This housing joins a diesel engine to its alternator and encloses the flywheel, whose ring gear is 255 mm across and lies 24 to 36 mm behind the block. Measured from the block's rear face and the crank axis, it meets a 100 mm spigot and six M10 holes (72 mm to each side, 42 below and 22 above; 36 mm to each side, 104 above), a starter with a 60 mm pilot 129 mm to one side and 52 mm up, two M8 screws (161 mm to that side and 11 up; 97 mm to that side and 93 up) and a pinion that reaches 35 mm in, and at 131 mm an SAE 5 alternator flange with a 314.2 mm spigot and eight M10 screws on 333.4 mm. The alternator's mounts, 426 mm behind the block, push up with 1160 N, or four times that in a jolt; a rating plate of 62 × 20 mm goes on the starter's side, and 400 housings a year work in dust.

A cone with a flange and a starter pocket is a shape for casting. At 400 a year a sand pattern pays and a die does not, so I choose cast iron, poured flange down, with a side core round the pocket.

In a jolt 4 × 1160 N × 0.426 m = 2.0 kN·m bends the cone, or about 3 MPa in a wall of at least 10 mm. The flat wall round the bolts is loaded harder and is to be tested. Inside, 10 mm remains to the ring gear.

The fits decide whether the alternator runs true. Both end faces, the 314.3 mm pilot and the 100 mm bore are turned, with 3 mm of stock. The wall at the block is turned to 10 mm, a flat seat for the six bolts.

The flange is 356 mm across, which leaves 6 mm of iron outside the tapped holes. The starter's bore is 44 mm deep, 9 mm past the pinion. One milled side pad takes the rating plate.

The model, in build123d:

```python
"""Flywheel housing."""

import itertools
import math
from build123d import *

CUT = Mode.SUBTRACT
FORE = (1, 0, 0)
FAR = (0, 1, 0)
UP = (0, 0, 1)
DOWN = (0, 0, -1)
WAY = {"x": FORE, "y": FAR, "z": UP}
CLEAR = {3: 3.4, 4: 4.5, 5: 5.5, 6: 6.6, 8: 9, 10: 11, 12: 13.5}
PLAY = 0.06
STOCK, DRAFT = 3, 1.5  # on castings
HOUSING_L, HOUSING_R, HOUSING_WALL, HOUSING_NECK, HOUSING_SPIGOT = 131, 178, 10, -101, 100
SIDE_PAD_Y, SIDE_PAD_FRONT, SIDE_PAD_Z, SIDE_PAD_BOLTS = -184, -27, (-20, 36), [(-88, -7), (-37, -7)]
LUG_ANGLES, LUG_HOLE_X, LUG_HOLE_DEPTH, TAPPED_DEPTH = (204, -24), (-90, -36), 18, 20
RATING_AT, RATING_HOLES, RIVET_D, RIVET_L = (-63, 23), [(-27, 0), (27, 0)], 3, 6
SAE_PILOT, SAE_CIRCLE = 314.3, 333.4  # SAE 5 housing
HOUSING_BOLTS = [(s * y, z) for y, z in ((72, -42), (72, 22), (36, 104)) for s in (-1, 1)]
STARTER_R = 139.5
STARTER_ANGLE = 158
STARTER_EAR = 52
STARTER_PILOT = 60
STARTER_EAR_ANGLE = 232
STARTER_POCKET = 44


def polar(r, angle):
    return r * math.cos(math.radians(angle)), r * math.sin(math.radians(angle))


def ring_of(circle, count, start=0):
    return [polar(circle / 2, start + 360 * i / count) for i in range(count)]


def about(middle, size):
    return middle - size / 2, middle + size / 2


def outline(*corners):
    """A polygon; a corner's third number is its radius, or its chamfer if negative."""
    with BuildSketch() as s:
        Polygon(*[c[:2] for c in corners], align=None)
        for u, v, size in [c for c in corners if len(c) > 2]:
            (fillet if size > 0 else chamfer)(s.vertices().sort_by_distance((u, v, 0))[0], abs(size))
    return s.sketch


def circles(d, places=((0, 0),), bore=0):
    with BuildSketch() as s:
        with Locations(*places):
            Circle(d / 2)
            if bore:
                Circle(bore / 2, mode=CUT)
    return s.sketch


def rects(w, h, r=0, places=((0, 0),)):
    with BuildSketch() as s:
        with Locations(*places):
            RectangleRounded(w, h, r) if r else Rectangle(w, h)
    return s.sketch


def strands(wheels, grow=0):
    """The straight runs (start, end) of a belt round wheels [(centre, radius)], listed anticlockwise; one of negative radius presses on its back."""
    rims = [(Vector(*c), r + grow) for c, r in wheels]
    pairs = list(zip(rims, rims[1:] + rims[:1]))
    outs = [(b - a).normalized().rotate(Axis.Z, -math.degrees(math.acos((ra - rb) / (b - a).length))) for (a, ra), (b, rb) in pairs]
    return [(a + n * ra, b + n * rb) for ((a, ra), (b, rb)), n in zip(pairs, outs)]


def wrap(wheels, grow=0):
    """The outline drawn tight round such wheels."""
    straights = strands(wheels, grow)
    with BuildSketch() as s:
        with BuildLine():
            for (start, end), (following, _) in zip(straights, straights[1:] + straights[:1]):
                Line(start, end)
                TangentArc(end, following, tangent=end - start)
        make_face()
    return s.sketch


def pad(sketch, axis, span, mode=Mode.ADD, draft=0):
    start = {"x": Plane.YZ.offset(span[0]), "y": Plane.XZ.offset(-span[0]), "z": Plane.XY.offset(span[0])}[axis]
    extrude(start * sketch, amount=span[1] - span[0], dir=WAY[axis], taper=draft, mode=mode)


def block(x, y, z, r=0, axis="z", mode=Mode.ADD):
    """A box between limits, its edges along axis rounded by r."""
    u, v, span = {"x": (y, z, x), "y": (x, z, y), "z": (x, y, z)}[axis]
    pad(rects(abs(u[1] - u[0]), abs(v[1] - v[0]), r, [(sum(u) / 2, sum(v) / 2)]), axis, span, mode)


def drill(d, axis, span, places=((0, 0),)):
    pad(circles(d, places), axis, span, CUT)


def bar(d, a, b, mode=Mode.ADD):
    way = Vector(b) - Vector(a)
    extrude(Plane(origin=a, z_dir=way) * circles(d), amount=way.length, dir=way.normalized(), mode=mode)


def turned(*profile, at=(0, 0, 0), way=FORE, mode=Mode.ADD):
    """Revolves corners (along, radius[, corner radius]) about the line through at."""
    side = Vector(way).cross(Vector(FAR if abs(Vector(way).normalized().Z) > 0.9 else DOWN))
    revolve(Plane(origin=at, x_dir=way, z_dir=side) * outline(*profile), Axis(at, way), mode=mode)


def repeat(shape, places, mode=Mode.ADD):
    add([place * shape for place in places], mode=mode)


STARTER = polar(STARTER_R, STARTER_ANGLE)
STARTER_EARS = ring_of(2 * STARTER_EAR, 2, STARTER_EAR_ANGLE)
STARTER_BOLTS, STARTER_BOLT_DEPTH = [(STARTER[0] + y, STARTER[1] + z) for y, z in STARTER_EARS], 18
SAE_BOLTS = ring_of(SAE_CIRCLE, 8, 22.5)
RATING_RIVETS = [(RATING_AT[0] + x, RATING_AT[1] + z) for x, z in RATING_HOLES]
HOUSING_TURNING = [
    [(0, 0), (0, 190), (STOCK + 1, 190), (STOCK + 1, 0)],
    [(-HOUSING_L - STOCK - 1, 140), (-HOUSING_L - STOCK - 1, 190), (-HOUSING_L, 190), (-HOUSING_L, SAE_PILOT / 2 + 1), (1 - HOUSING_L, SAE_PILOT / 2),
     (8 - HOUSING_L, SAE_PILOT / 2), (8 - HOUSING_L, 140)],
    [(-20, 0), (-20, 126), (-HOUSING_WALL, 126), (-HOUSING_WALL, (HOUSING_SPIGOT + PLAY) / 2), (-1, (HOUSING_SPIGOT + PLAY) / 2), (1, HOUSING_SPIGOT / 2 + 2), (1, 0)],
]  # the face to the block; SAE 5 face and pilot; the bolts' seat and the bore
HOUSING_HOLLOW = [(-HOUSING_L - STOCK, SAE_PILOT / 2 - STOCK), (HOUSING_NECK + 18, 152, 20), (-HOUSING_WALL - STOCK, 135, 6), (-HOUSING_WALL - STOCK, 47), (STOCK, 46)]
STARTER_FLANGE = [(STARTER_BOLTS[0], 16), (polar(STARTER_R - 30, STARTER_ANGLE), 40), (STARTER_BOLTS[1], 16), (STARTER, 27)]


def blend(radius):
    """Rounds the inside corners that the last feature has made with the rest."""
    fillet(edges(Select.NEW), radius)


def housing_casting():
    face, neck, start = -HOUSING_L - STOCK, HOUSING_NECK, HOUSING_NECK - 20
    across, high, middle = 2 * (STOCK + 2.5 - SIDE_PAD_Y), SIDE_PAD_Z[1] - SIDE_PAD_Z[0], [(0, sum(SIDE_PAD_Z) / 2)]

    def cone(x):
        return x, 142 - 0.28 * x

    with BuildPart() as lug:
        pad(rects(38, 120, 4, [(0, HOUSING_R - 61)]), "x", (start, -22), draft=DRAFT)
        fillet(lug.edges().group_by(Axis.X)[-1], 1.2)
    with BuildPart() as pad_roots:
        turned((neck - 9, HOUSING_R - 3), (neck - 9, HOUSING_R - 0.8), (neck - 0.2, HOUSING_R + 0.4, 4), (neck, HOUSING_R + 5), (neck, HOUSING_R - 3))
        pad(rects(across, high + 1.5, places=middle), "x", (neck, neck - 9), Mode.INTERSECT, draft=10)
    with BuildPart() as p:
        turned((start, 0), cone(start), cone(20), (20, 0))
        turned((start, 0), (start, 31), (-50, 43, 60), (20, 41), (20, 0), at=(0, *STARTER))  # starter pocket
        blend(10)
        repeat(lug.part, [Rot(X=a - 90) for a in (90, *LUG_ANGLES)])
        blend(4)
        pad(wrap(STARTER_FLANGE), "x", (start, 20), draft=DRAFT)
        blend(4)
        pad(rects(across, high + 3, 4, middle), "x", (start, SIDE_PAD_FRONT), draft=DRAFT)  # mounting pads
        blend(3)
        block((neck, STOCK), about(0, 400), about(0, 400), mode=Mode.INTERSECT)
        turned((face, 0), (face, HOUSING_R - 0.8), (neck, HOUSING_R), (neck, cone(neck)[1] + 1, 4), (neck + 6, cone(neck)[1] - 3), (neck + 6, 0))
        add(pad_roots.part)
        turned((face, 0), *HOUSING_HOLLOW, (STOCK, 0), mode=CUT)
    return p.part


with BuildPart() as p:
    add(housing_casting())
    for cut in HOUSING_TURNING:
        turned(*cut, mode=CUT)
    block((-HOUSING_L, 0), about(0, -2 * SIDE_PAD_Y), about(0, 400), mode=Mode.INTERSECT)
    drill(STARTER_PILOT, "x", (-STARTER_POCKET, 0), [STARTER])
    drill(CLEAR[10], "x", (-HOUSING_WALL, 0), HOUSING_BOLTS)
    drill(10, "x", (-HOUSING_L, TAPPED_DEPTH - HOUSING_L), SAE_BOLTS)
    drill(8, "x", (-STARTER_BOLT_DEPTH, 0), STARTER_BOLTS)
    drill(10, "y", (SIDE_PAD_Y, SIDE_PAD_Y + TAPPED_DEPTH), SIDE_PAD_BOLTS)
    drill(RIVET_D, "y", (SIDE_PAD_Y, SIDE_PAD_Y + RIVET_L), RATING_RIVETS)
    for x, angle in itertools.product(LUG_HOLE_X, LUG_ANGLES):
        bar(10, (x, *polar(HOUSING_R - LUG_HOLE_DEPTH, angle)), (x, *polar(HOUSING_R, angle)), CUT)

result = p.part
```
